Between the cup of a robot's last reducer and its tool flange lies a hub that passes up to 48 N m. Starting at the back face of the tool flange's bearing and going toward the reducer, the cup's boss lies 12.7 mm away; it is 32 mm across, with a 16 mm centring bore, eight M5 screws on a 24 mm circle and two 3 mm pins on 27 mm, midway between screws, and all of these reach through to the tool flange. That flange has a 14 mm centring bore, and the bearing's inner ring, 40 mm in bore and about 52 mm outside, must be clamped against it by the hub; a fixed housing of 55 mm bore surrounds everything, and 200 sets are built a year.

The hub centres two parts on each other and clamps a bearing, so I turn it in one piece from C45.

A 16 mm spigot enters the cup, and one of 13.97 mm enters the tool flange, each 3 mm long. Between them, 12.7 mm of solid length sets the reducer's depth.

Next to the cup the hub is 32 mm across, like the boss. The last 6 mm widen to 47 mm. This collar presses on the bearing's inner ring, stays off the outer one and clears the housing by 4 mm.

If the screws slipped, each pin would carry 48 / (2 x 0.0135) = 1.8 kN. Only about 0.9 mm of metal lies between a pin and its nearest screw hole, a good reason for steel. The pins are pressed into the hub and enter the parts on both sides.

The part in build123d (millimetres):

```python
"""Flange hub. Z runs toward the tool: the cup's boss is at z = 71.3, the back face of the tool flange's bearing at z = 84."""

import math
from typing import NamedTuple
from build123d import *

def polar(radius, angle, centre=(0, 0)):
    return centre[0] + radius * math.cos(math.radians(angle)), centre[1] + radius * math.sin(math.radians(angle))


def circle_of(pcd, count, start=0, centre=(0, 0)):
    return [polar(pcd / 2, start + 360 * k / count, centre) for k in range(count)]


class Ring(NamedTuple):
    """A bearing or a seal."""
    bore: float
    outside: float
    width: float


class CupSet(NamedTuple):
    """A strain wave component set."""
    outside: float
    width: float
    pcd: float
    screw: float
    depth: float
    pitch: float
    boss: float
    boss_thick: float
    bore: float
    boss_pcd: float
    boss_screw: float
    pin_pcd: float
    pin: float
    shaft: float

    @property
    def boss_screws(self):
        return circle_of(self.boss_pcd, 8)

    @property
    def pins(self):
        return circle_of(self.pin_pcd, 2, 22.5)


class Holes(NamedTuple):
    """Holes that open toward way, from the face at level. Their places are on the next two axes (X: y, z; Y: z, x; Z: x, y)."""
    kind: str  # drill, tap, ream, flat (a counterbore or spot face) or bore (with a lead-in; H7 up to 100, milled above)
    d: float
    depth: float
    way: str
    level: float
    at: list = [(0, 0)]
    through: bool = False
    fine: float = 0

    @property
    def pitch(self):
        return self.fine or PITCH[self.d]


LEAD_IN = 0.6
PITCH = {3: 0.5, 4: 0.7, 5: 0.8, 6: 1, 8: 1.25, 10: 1.5, 12: 1.75}
CLEARANCE = {3: 3.4, 4: 4.5, 5: 5.5, 6: 6.6, 8: 9, 10: 11, 12: 13.5}
SLIP = 0.015
TIGHT = 0.02  # off the hole that an m6 dowel is pressed into
FLANGE_SET, FLANGE_SEAT = CupSet(70, 7.5, 62, 3, 21.3, 50.8, 32, 4.3, 16, 24, 5, 27, 3, 9), 50
FLANGE_BEARING = Ring(40, 65, 10)
HEAD_END = 94
FLANGE_PILOT = 14


def polygon(plane, *points):
    with BuildSketch(plane) as sketch:
        with BuildLine():
            Polyline(*points, close=True)
        make_face()
    return sketch.sketch


def broken(profile, size=LEAD_IN):
    """An anticlockwise lathe profile (r, z) with a chamfer on each square outside corner."""
    points = []
    for before, corner, after in zip(profile[-1:] + profile[:-1], profile, profile[1:] + profile[:1]):
        a, b = Vector(corner) - Vector(before), Vector(after) - Vector(corner)
        if corner[0] and a.cross(b).Z > 0 and abs(a.dot(b)) < 1e-6:
            cut = min(size, 0.3 * a.length, 0.3 * b.length)
            points += [(p.X, p.Y) for p in (Vector(corner) - a.normalized() * cut, Vector(corner) + b.normalized() * cut)]
        else:
            points.append(corner)
    return points


def spun(profile, size=LEAD_IN):
    revolve(polygon(Plane.XZ, *(broken(profile, size) if size else profile)), Axis.Z)


def mouth(way, level, point):
    """The place of a hole's mouth, with Z out of the metal."""
    plane = {"X": Plane.YZ, "Y": Plane.ZX, "Z": Plane.XY}[way[1]]
    return plane.location * Pos(*point, level) * Rot(180 * (way[0] == "-"), 0, 0)


def hub_holes(unit, length, level):
    """A hub between a flexspline and what it drives: the screws pass, the dowels are pressed in."""
    return [Holes("drill", CLEARANCE[unit.boss_screw], length, "+Z", level, unit.boss_screws, True), Holes("ream", unit.pin - TIGHT, length, "+Z", level, unit.pins, True)]


FLANGE_BOSS, FLANGE_BACK = FLANGE_SEAT + FLANGE_SET.depth, HEAD_END - FLANGE_BEARING.width
FLANGE_HUB_HOLES = hub_holes(FLANGE_SET, FLANGE_BACK - FLANGE_BOSS, FLANGE_BACK)


def drilled(table, turn=0):
    cutters = []
    for holes in table:
        r, depth = holes.d / 2, holes.depth
        profile = [(0, 0), (r + LEAD_IN, 0), (r, -LEAD_IN), (r, -depth)] if holes.kind == "bore" else [(0, 0), (r, 0), (r, -depth)]
        if holes.kind in ("tap", "ream") and not holes.through:
            core, run_on = (r - holes.pitch / 2, 3 * holes.pitch) if holes.kind == "tap" else (r - 0.1, 1)
            profile += [(core, -depth), (core, -depth - run_on)]
        cutter = Solid.revolve(polygon(Plane.XZ, *profile, (0, profile[-1][1])).face(), 360, Axis.Z)
        cutters += [Rot(0, 0, turn) * mouth(holes.way, holes.level, point) * cutter for point in holes.at]
    add(cutters, mode=Mode.SUBTRACT)


def stepped(*steps):
    """The profile of a solid shaft: z, diameter, z, diameter, ..., z."""
    sides = [(d / 2, z) for k, d in enumerate(steps[1::2]) for z in steps[2 * k:2 * k + 3:2]]
    return [(0, steps[0]), *sides, (0, steps[-1])]


FLANGE_HUB_PROFILE = stepped(FLANGE_BOSS - 3, FLANGE_SET.bore, FLANGE_BOSS, FLANGE_SET.boss, FLANGE_BACK - 6, 47, FLANGE_BACK, FLANGE_PILOT - 2 * SLIP, FLANGE_BACK + 3)

with BuildPart() as hub:
    spun(FLANGE_HUB_PROFILE)
    drilled(FLANGE_HUB_HOLES)

result = hub.part
```
